This part raises the quill housing of a welding lathe's tailstock above its sliding base.

- Below is a mild steel base, 180 mm long and 144 mm wide. Above is a steel housing 207 mm long and 70 mm wide, with its underside 125 mm above the base. Both can be welded, and the quill's bore is cut afterwards.
- The work pushes back along the quill's axis with 350 N, 160 mm above the base. The quill's nose is 189 mm ahead of the clamp bolt.
- The M10 clamp bolt stands near the middle of the base, directly under the quill's axis. Its head rises 15 mm above the base, and the operator must reach it with a key from the front at every move.
- 60 a year.

A closed box would be stiffest but would shut in the clamp bolt. A channel with its open side to the front leaves the bolt in reach. No standard rolled channel has the section below (UPN 120 is 55 mm deep, with 9 mm flanges), so it is made from three pieces of 7 mm plate sawn to 125 mm, one 120 mm wide and two 58 mm wide, welded along the full length of both corners.

The section is 120 mm long, 65 mm deep and 7 mm thick, in S235 for welding. Bending is slight: 350 × 160 × 60 / 3.6 million mm⁴ is about 1 MPa at the base.

Twist is the price of the open side. The push acts about 52 mm from the section's shear centre. With ends free to warp, the nose would move about 0.2 mm sideways. The welds to base and housing hold both ends and reduce that, by an amount to be measured. The quill's bore is cut after welding, so sawn ends are accurate enough.

The part in CadQuery (millimetres):

```python
"""Pedestal. A channel that is open to the front; its back lies on y = 0."""

import cadquery as cq

BED_H = 150
FOOT_T = 20
FOOT_PAD_T = 10
BED_BOTTOM = FOOT_T + FOOT_PAD_T
BED_TOP = BED_BOTTOM + BED_H
AXIS_Z = BED_TOP + 200
WAY_BAR_H = 10
WAY_T = 6
WAY_TOP = BED_TOP + WAY_BAR_H + WAY_T
TAIL_BASE_T = 20
SOLE_T = 4
PEDESTAL_L, PEDESTAL_W, PEDESTAL_WALL = 120, 65, 7
BODY_W = 70
SOLE_Z = WAY_TOP - AXIS_Z
SOLE_TOP = SOLE_Z + SOLE_T
TAIL_BASE_TOP = SOLE_TOP + TAIL_BASE_T
PEDESTAL_H = -BODY_W / 2 - TAIL_BASE_TOP

channel = (
    cq.Workplane("XY")
    .box(PEDESTAL_L, PEDESTAL_W, PEDESTAL_H, centered=(True, False, False))
    .cut(
        cq.Workplane("XY", origin=(0, PEDESTAL_WALL, 0))
        .box(PEDESTAL_L - 2 * PEDESTAL_WALL, PEDESTAL_W, PEDESTAL_H, centered=(True, False, False))
    )
)

result = channel
```
